In a diaphragm valve for reactive vapours such as trimethylaluminium, at up to 200 °C, a soft ring has to seal a 4 mm orifice; with four valves in each of 30 machines, 120 rings are needed a year. Heights count from the steel ledge that clamps the diaphragm's rim: the ring's groove has its floor at -3 mm, walls 5 and 9 mm across, and both walls end at -0.3 mm, where the outer one is thin enough over its top 1.2 mm to be bent inwards by 0.5 mm. A button with a flat face 9 mm across presses the 0.3 mm diaphragm on the ring with about 93 N, and the diaphragm must be stopped 0.15 mm above the ledge, so that it springs up again against vacuum.

PFA resists the vapours and is soft enough to seal under a thin metal diaphragm. At 120 a year the rings are turned from rod, with face, bore and shoulder cut in one chucking so that they run true.

The ring fills its groove, 5 mm inside and 9 mm outside. PFA grows more with heat than steel does, so it tightens on the outer wall when hot and on the inner one when cold.

From 1.5 mm above the groove's floor the outside tapers from 9 to 8 mm. The thin steel wall is bent in over this shoulder and holds the ring down without glue or a screw in the vapour.

The ring is 3.15 mm high, which puts its face 0.15 mm above the ledge and 0.45 mm above the steel walls, so the diaphragm meets only PFA. The face is 8 mm across and lies wholly under the button's flat. Its pressure is 93 N / (0.785 x (8² - 5²)) = 3 MPa; how it creeps at 200 °C is still to be tested.

The model, in CadQuery:

```python
"""Valve seat; the ledge that clamps the diaphragm's rim lies at z = 7. Walled in on both sides, so that it is tight on the outer wall when hot and on the inner one when cold; the button loads its face with 3 MPa, and how PFA creeps under that at 200 C is still to be tested."""

import cadquery as cq

WELL_Z = 5.5
LEDGE_Z = 7
SEAT_D = 9
SEAT_NOSE = 8
SEAT_BORE = 5
SEAT_Z = 4
SEAT_PROUD = 0.15
COLLAR_TOP = 6.7
SEAT_TOP = LEDGE_Z + SEAT_PROUD


def turned(profile):
    """A profile of (diameter, z), revolved about z."""
    return (
        cq.Workplane("XZ")
        .polyline([(d / 2, z) for d, z in profile])
        .close()
        .revolve(360, (0, 0), (0, 1))
    )


result = turned([(SEAT_BORE, SEAT_Z), (SEAT_D, SEAT_Z), (SEAT_D, WELL_Z), (SEAT_NOSE, COLLAR_TOP), (SEAT_NOSE, SEAT_TOP), (SEAT_BORE, SEAT_TOP)])
```
